The beam of a panel loader rests on three posts; this is the upright of the middle one.

Heights are from the floor. It stands on a foot plate whose top is at 15 mm, 320 mm square, and carries a flange, 280 x 216 mm, whose underside is at 1,058 mm. Both are steel.

Its rear face carries two units, each with M5 screws. The terminal box has four, at 280 and 440 mm, 70 mm either side of the middle. The air filter has two, at 785 mm, 42 mm either side.

The loader's arm carries its lifting head 1.02 m forward of the beam's middle. With a board on it, it tips the post forward with 1.4 kN m. Droop at the head matters more than strength: allow the post 0.5 mm of it. Sixty a year.

Droop decides the section. Under a constant moment the post's top leans by M L / (E I). A square tube of 200 x 200 x 5 mm has about 2,410 cm⁴, so it leans 1.4e6 x 1,043 / (210,000 x 2.41e7) = 0.00029 rad, or 0.3 mm at the head. The stress is only about 6 MPa, so plain S235 will do.

A wide, thin tube is the light way to that stiffness, and its flat rear face takes the box and the air filter without brackets. It also leaves a margin of flange and foot plate outside the tube for the welds.

The tube is sawn square to 1,043 mm, the distance between foot plate and flange. Six M5 threads are tapped straight into the 5 mm wall, over six turns each, enough for these units. The other three faces stay plain.

CAD program (CadQuery, mm):

```python
"""Middle post. It lies along x, which is the height over the floor; the rear face looks to +z."""

import cadquery as cq

BEAM_TOP = 1205
BEAM_H = 120
BEAM_R = 10
POST_W = 200
POST_WALL = 5
POST_FOOT_T = 15
FLANGE_T = (12, 15)
POST_TOP = BEAM_TOP - BEAM_H - sum(FLANGE_T)
POST_L = POST_TOP - POST_FOOT_T
AIR_UNIT_Z = 760
AIR_UNIT_BOLTS = 84
AIR_UNIT_EARS = 25
MAIN_BOX_Z = 360
MAIN_BOX_BOLTS = (140, 160)


def pair(gap, middle=0):
    return [middle - gap / 2, middle + gap / 2]


def four(gap_x, gap_y):
    return [(u, v) for u in pair(gap_x) for v in pair(gap_y)]


def bar(width, height, corner):
    return (
        cq.Workplane("YZ", origin=(POST_FOOT_T, 0, 0))
        .rect(width, height)
        .extrude(POST_L)
        .edges("|X")
        .fillet(corner)
    )


def box_section(width, height, wall, corner):
    return bar(width, height, corner).cut(bar(width - 2 * wall, height - 2 * wall, corner - wall))


rear_holes = [(5, MAIN_BOX_Z + x, y) for y, x in four(*MAIN_BOX_BOLTS)] + [(5, AIR_UNIT_Z + AIR_UNIT_EARS, y) for y in pair(AIR_UNIT_BOLTS)]

tube = box_section(POST_W, POST_W, POST_WALL, BEAM_R)
for d, x, y in rear_holes:
    tube = tube.cut(cq.Workplane("XY", origin=(x, y, POST_W / 2)).circle(d / 2).extrude(-POST_WALL))

result = tube
```
